- Joins the removable front of a console to its fixed side wall, inside a chamfered corner; one at each side.
- Datum: the line where the inner faces of the front's chamfer and of the side meet, at 45 degrees to each other. It is 319 mm long; lengths are taken from its lower end.
- The fixed side wall, 1.5 mm steel, starts 9.4 mm behind the line.
- The front's M4 screws enter through the chamfer, square to it, 10.4 mm from the line, at 32 and 282 mm.
- No hand gets behind once the console is shut.
- A hand may pull at the front with 250 N, or 63 N a screw.
- Dry rooms, 400 a year.

The strip has to lie flat on two faces that meet at 45 degrees, so it is one sheet with a single 45 degree fold. One leg, 24 mm wide, lies behind the chamfer and holds the screws. The other is 30 mm wide: 9.4 mm of it is lost before the side wall starts, and about 20 mm remain to be welded.

Nobody can hold a nut in there, so both screw holes are cut at 5.4 mm for pressed-in M4 nuts, 250 mm apart. At 280 mm long the strip runs 15 mm past each screw and stays clear of the corner's ends.

The worst pull is sideways, where a screw's 63 N has a lever of about 27 mm to spot welds along the middle of that lap. Spread over 40 mm of strip that is 63 × 27 / (40 × 1.52² / 6) = 110 MPa in 1.52 mm DC01, which yields at 140 MPa or more. The strip is laser cut, folded, and coated together with the side wall, its nuts masked.

The model, in build123d:

```python
"""Corner strip. Origin: middle of its mould line."""

import math
from build123d import *

SKIN = 1.52
CLINCH = {3: (4.2, 6.3, 1.5), 4: (5.4, 7.9, 2), 5: (6.4, 8.7, 2), 6: (8.7, 11, 4)}  # hole, body and height of the self-clinching nuts
FACE_SCREW_S, FACE_SCREW_IN = (53, 303), 11
STRIP_L, STRIP_LEG = 280, (24, 30)


def section(corners, t):
    """The section of a folded sheet: corners are the mould lines of one face, and the metal lies to their left."""
    near = [Vector(*c) for c in corners]
    ways = [(b - a).normalized() for a, b in zip(near, near[1:])]
    lefts = [Vector(-w.Y, w.X) for w in ways]
    far = [p + (m + n) * t / (1 + m.dot(n)) for p, m, n in zip(near, [lefts[0], *lefts], [*lefts, lefts[-1]])]
    with BuildSketch() as sketch:
        Polygon(*near, *reversed(far), align=None)
        for a, b, p, q in zip(ways, ways[1:], near[1:], far[1:]):
            outside, inside = (p, q) if a.cross(b).Z > 0 else (q, p)
            fillet(sketch.vertices().sort_by_distance(outside)[0], 2 * t)
            fillet(sketch.vertices().sort_by_distance(inside)[0], t)
    return sketch.sketch


def setback(angle, t):
    """From the outer mould line to where the bend begins."""
    return 2 * t * math.tan(math.radians(angle) / 2)


STRIP_HOLE = FACE_SCREW_IN - setback(45, SKIN) / 2

slant = Vector(-1, 1).normalized()
with BuildPart() as strip:
    extrude(section([slant * STRIP_LEG[0], (0, 0), (STRIP_LEG[1], 0)], SKIN), STRIP_L / 2, both=True)
    with Locations(*[Plane(slant * STRIP_HOLE + Vector(0, 0, s - sum(FACE_SCREW_S) / 2), z_dir=(1, 1, 0)) for s in FACE_SCREW_S]):
        Hole(CLINCH[4][0] / 2, 2 * SKIN)

result = strip.part
```
